This is the upright plate of the beams that tie a rail cart's two girders together under the deck. Datum: the deck's underside, on the cart's centreline.

The girders' inner faces are at x = ±638. Four stringers, 20 mm thick and 140 mm deep, run through it or end in it at x = ±128 and ±384, touching the deck. Up to four pipes of 50 mm pass at x = ±590, with their centres 63 and 148 mm down; they are threaded in from the end. A 200 x 25 mm flange runs along the bottom edge.

The worst beam carries 123 kN, giving 31 kN m at mid-span and 61 kN of shear at each end. The beam with its flange may reach 230 mm below the deck. Every cart takes six, which makes 240 a year.

The stringers and pipes settle most of the outline, so I need a depth and a thickness. At 190 mm deep, 50 mm of web remains below the stringer notches, and the beam with its flange is 215 mm deep.

At 20 mm thick the section has I = 36.6e6 mm4, and 31 kN m gives 133 MPa at the top edge. A 12 mm web would come to about 210 MPa, too near the 235 of S235. This counts on the stringers being welded into their notches, so that they pass the compression on. The notches are 21 mm wide, half a millimetre of play a side.

The pipe holes are 51 mm and raised 0.5 mm, so the pipes rest on their floors. Where two holes stand over each other, 88 mm of web is left: 61,000 / (88 x 20) = 35 MPa in shear.

Laser cutting makes all of it in one pass.

The part in build123d (millimetres):

```python
"""Cross web, drawn flat. y is the height over the floor, so the deck's underside lies at y = 588; x = 0 is the cart's centreline."""

from build123d import *

deck_top = 600
deck_t = 12
under_deck = deck_top - deck_t
girder_x = 750
girder_inside = 200
web_t = 12
web_in = girder_x - girder_inside / 2 - web_t
cross_web_h = 190
cross_web_t = 20
stringer_h, stringer_t, stringer_xs, weld_play = 140, 20, (-384, -128, 128, 384), 0.5
conduit_d = 50
conduit_x = 590
low_conduit_z, high_conduit_z = 440, 525  # the low ones take the battery's leads to the bay; the high ones run through it
SUB = Mode.SUBTRACT

with BuildPart() as web:
    with BuildSketch():
        with Locations((0, under_deck - cross_web_h / 2)):
            Rectangle(2 * web_in, cross_web_h)
        with Locations(*[(x, under_deck) for x in stringer_xs]):
            Rectangle(stringer_t + 2 * weld_play, 2 * stringer_h, mode=SUB)
        with Locations(*[(x, z + weld_play) for x in (-conduit_x, conduit_x) for z in (low_conduit_z, high_conduit_z)]):  # the conduits lie on their holes' floors
            Circle(conduit_d / 2 + weld_play, mode=SUB)
    extrude(amount=cross_web_t)

result = web.part
```
